This part carries a 40 kg servo motor on its machine and holds the front shaft bearing. Depths run rearward from the mounting face; angles run anticlockwise from the right, seen from the rear.

- Machine: 180 mm square face, 114.3 h7 pilot at most 3.5 mm high, four M12 on a 200 mm circle on the diagonals.
- Aluminium housing: front face at depth 18, register 166 JS7 and 8 deep, M8 threads on a 184 circle at 60, 150, 240 and 330°.
- Bearing 40 × 90 × 23 at depth 8 to 31. A plate 122 across, with M5 screws on a 106 circle on the diagonals, clamps its outer ring from behind.
- Shaft seal 62 × 7 at depth −3 to 4. A circlip, spread to 53 across, is fitted from the front at depth 6.2 to 8.
- Windings start at depth 43.
- Loads: 1.9 kN across the bearing, 700 N along it, 96 N m.
- Coolant outside, up to about 100 °C; the housing joint must be watertight.
- 3,000 a year.

The bearing seat has to keep its fit when hot. Grey iron grows almost like bearing steel, while an aluminium seat of 90 mm would open by about 0.08 mm over 80 K. The flange is sand-cast, and all fits are turned.

A spigot of 165.98 mm, 7 long, centres the housing. Its groove takes an O-ring of 2 mm cord, which the register squeezes to 1.5 mm. The hub is 116 mm across, so the M5 threads have metal on both sides. It ends at depth 30.8, which leaves the bearing 0.2 mm proud, and the plate clamps the ring rather than the hub.

The opening behind the seal is 56 mm, so the circlip, spread to 53 mm, passes through. The M8 heads sink 8.5 mm into the mounting face and stay below it. Between hub and spigot the casting is hollowed to an 11 mm web, and four ribs cross the shallow pocket inside the pilot.

The model, in CadQuery:

```python
"""Front flange. Origin on the mounting face."""

import math
import cadquery as cq

FLANGE_W, FLANGE_T, FLANGE_CORNERS, FLANGE_BLEND = 180, 18, 233, 10
PILOT_D, PILOT_H = 114.3, 3.2
MOUNT_CIRCLE, MOUNT_D, MOUNT_SINK = 200, 13, 15.5
DIAGONALS = (45, 135, 225, 315)
DRAFT = 1
CORE_DRAFT = 2
SAND_STOCK = 2
TAP_DRILL = {3: 2.5, 4: 3.3, 5: 4.2, 8: 6.8}
CLEAR = {2: 2.2, 3: 3.4, 4: 4.5, 5: 5.5, 8: 9}
REGISTER_D = 166
LEAD_IN = 0.8
TIE_CIRCLE = 184
TIE_ANGLES = (60, 150, 240, 330)
TIE_SCREW = 8
TIE_BORE = 14
TIE_BORE_DEPTH = 8.5
SPIGOT_PLAY = 0.02  # the mean play: 165.98 js6 in the register's 166 JS7 is as free as an H7/js6 fit, and centres the housing
SPIGOT_D, SPIGOT_L, SPIGOT_BORE = REGISTER_D - SPIGOT_PLAY, 7, 157
ORING_BORE = 163
ORING_GROOVE_AT = 1.5
ORING_GROOVE_W = 2.65
FRONT_BEARING, FRONT_BEARING_AT = (40, 90, 23), 8
FRONT_BEARING_END, RETAINER_NIP = FRONT_BEARING_AT + FRONT_BEARING[2], 0.2  # the bearing stands proud of its hub, so the retainer clamps it
FRONT_HUB_END, FRONT_HUB_D, FRONT_SHOULDER_D, FRONT_WALL = FRONT_BEARING_END - RETAINER_NIP, 116, 79, 6
SEAL_D, SEAL_W, SEAL_AT, SEAL_STOP_D, SEAL_BOSS_D = 62, 7, -3, 56, 72
PILOT_BORE, PILOT_POCKET, FLANGE_PARTING, FLANGE_WEB = 103, 1, 2, 11
RETAINER_CIRCLE = 106
RETAINER_SCREW = 5
RIB_T = 5


def polar(radius, angle):
    return radius * math.cos(math.radians(angle)), radius * math.sin(math.radians(angle))


def on_circle(diameter, angles):
    return [polar(diameter / 2, a) for a in angles]


def lean(depth, angle=CORE_DRAFT):
    """How far a drafted wall moves sideways over that depth."""
    return depth * math.tan(math.radians(angle))


def rounded_polygon(corners):
    points = [p[:2] for p in corners]
    shape = cq.Sketch().polygon([*points, points[0]])
    for x, y, radius in (p for p in corners if len(p) == 3):
        shape = shape.reset().vertices(cq.selectors.NearestToPointSelector((x, y, 0))).fillet(radius)
    return shape.reset()


def turned(profile):
    """A solid of revolution about z from corners (r, z) or (r, z, fillet radius)."""
    return cq.Workplane("XZ").placeSketch(rounded_polygon(profile)).revolve(360, (0, 0, 0), (0, 1, 0))


def tapped(d, mouth, way, thread_l, drill_l):
    """A blind tapped hole along z: the thread at its major diameter, then the tap drill and its point."""
    r = TAP_DRILL[d] / 2
    return turned([(x, mouth + way * z) for x, z in ((0, 0), (d / 2, 0), (d / 2, thread_l), (r, thread_l), (r, drill_l), (0, drill_l + 0.6 * r))])


def spigot_profile(root, way):
    """The turned spigot from its root outward: O-ring groove and lead-in."""
    r, groove = SPIGOT_D / 2, ORING_BORE / 2
    return [(x, root + way * z) for x, z in (
        (r, 0), (r, ORING_GROOVE_AT), (groove, ORING_GROOVE_AT), (groove, ORING_GROOVE_AT + ORING_GROOVE_W),
        (r, ORING_GROOVE_AT + ORING_GROOVE_W), (r, SPIGOT_L - LEAD_IN), (r - LEAD_IN, SPIGOT_L))]


def ribs(inner, outer, foot, top, count, first):
    """Drafted radial ribs with round roots, standing on z = foot."""
    way, half = math.copysign(1, top - foot), RIB_T / 2
    side = [(half + 3, foot - way), (half + 3, foot), (half + lean(abs(top - foot)), foot, 2), (half, top, 1)]
    section = rounded_polygon([*side, *[(-p[0], *p[1:]) for p in reversed(side)]])
    rib = cq.Workplane("YZ", origin=(inner, 0, 0)).placeSketch(section).extrude(outer - inner)
    part = rib.rotate((0, 0, 0), (0, 0, 1), first)
    for i in range(1, count):
        part = part.union(rib.rotate((0, 0, 0), (0, 0, 1), first + i * 360 / count))
    return part


def flange_casting():
    """Grey iron as it leaves the sand, which parts in the web behind the pilot."""
    back, hub_end, spigot_end, front = FLANGE_T + SAND_STOCK, FRONT_HUB_END + SAND_STOCK, FLANGE_T + SPIGOT_L + SAND_STOCK, -PILOT_H - SAND_STOCK
    spigot, seat, hole, pilot = SPIGOT_D / 2 + SAND_STOCK, FRONT_BEARING[1] / 2 - SAND_STOCK, SEAL_STOP_D / 2 - SAND_STOCK, PILOT_D / 2 + SAND_STOCK
    bore, hub, shoulder = SPIGOT_BORE / 2 - 2, FRONT_HUB_D / 2, FRONT_BEARING_AT + SAND_STOCK
    plate = (
        cq.Sketch()
        .rect(FLANGE_W, FLANGE_W)
        .circle(FLANGE_CORNERS / 2, mode="i")
        .vertices()
        .fillet(FLANGE_BLEND)
        .reset()
    )
    parting = cq.Workplane("XY", origin=(0, 0, FLANGE_PARTING))
    upper = parting.placeSketch(plate).extrude(back - FLANGE_PARTING, taper=DRAFT)
    lower = parting.workplane(invert=True).placeSketch(plate).extrude(FLANGE_PARTING + SAND_STOCK, combine=False, taper=DRAFT)
    return (
        upper.union(lower)
        .cut(cq.Workplane("XY").circle(bore + 4).extrude(2 * FLANGE_T, both=True))
        .union(turned([  # pilot, seal boss, bearing hub and spigot
            (hole, FLANGE_PARTING), (hole + 0.5, front), (SEAL_BOSS_D / 2, front), (SEAL_BOSS_D / 2 + 0.5, PILOT_POCKET, 3),
            (PILOT_BORE / 2 - 0.5, PILOT_POCKET, 3), (PILOT_BORE / 2, front), (pilot, front), (pilot + 0.3, -SAND_STOCK, 2),
            (spigot + 3, -SAND_STOCK), (spigot + 3, back), (spigot + 0.3, back, 2), (spigot, spigot_end), (bore, spigot_end),
            (bore - lean(spigot_end - FLANGE_WEB), FLANGE_WEB, 4), (hub + lean(hub_end - FLANGE_WEB), FLANGE_WEB, 4), (hub, hub_end),
            (seat, hub_end), (seat - lean(FRONT_BEARING[2]), shoulder, 3), (hole + 0.5, shoulder)]))
        .union(ribs(SEAL_BOSS_D / 2 - 1, PILOT_BORE / 2 + 1, PILOT_POCKET, 0.5 - PILOT_H, 4, 45))
    )


RETAINER_THREAD_L, RETAINER_DRILL_L = 12.5, 15

far, seat, floor = FLANGE_CORNERS, FRONT_BEARING[1] / 2, SEAL_AT + SEAL_W
pilot, seal, stop, shoulder = PILOT_D / 2, SEAL_D / 2, SEAL_STOP_D / 2, FRONT_SHOULDER_D / 2
flange = flange_casting().cut(
    turned([(far, FLANGE_T), *spigot_profile(FLANGE_T, 1), (SPIGOT_BORE / 2 - 5, FLANGE_T + SPIGOT_L), (SPIGOT_BORE / 2 - 5, FRONT_HUB_END),
            (seat + LEAD_IN, FRONT_HUB_END), (seat, FRONT_HUB_END - LEAD_IN), (seat, FRONT_BEARING_AT), (shoulder, FRONT_BEARING_AT),
            (shoulder, FRONT_WALL), (stop, FRONT_WALL), (stop, floor), (seal, floor), (seal, LEAD_IN - PILOT_H), (seal + LEAD_IN, -PILOT_H),
            (pilot - 0.5, -PILOT_H), (pilot, 0.5 - PILOT_H), (pilot, 0), (far, 0), (far, -10), (0, -10), (0, 40), (far, 40)]))
flange = (
    flange.copyWorkplane(cq.Workplane("XY", origin=(0, 0, FLANGE_T)))
    .pushPoints(on_circle(MOUNT_CIRCLE, DIAGONALS))
    .cskHole(MOUNT_D, MOUNT_SINK, 90)
)
flange = (
    flange.copyWorkplane(cq.Workplane(cq.Plane((0, 0, 0), (1, 0, 0), (0, 0, -1))))
    .pushPoints(on_circle(TIE_CIRCLE, [-a for a in TIE_ANGLES]))
    .cboreHole(CLEAR[TIE_SCREW], TIE_BORE, TIE_BORE_DEPTH)
)
retainer_hole = tapped(RETAINER_SCREW, FRONT_HUB_END, -1, RETAINER_THREAD_L, RETAINER_DRILL_L)
for x, y in on_circle(RETAINER_CIRCLE, DIAGONALS):
    flange = flange.cut(retainer_hole.translate((x, y, 0)))

result = flange
```
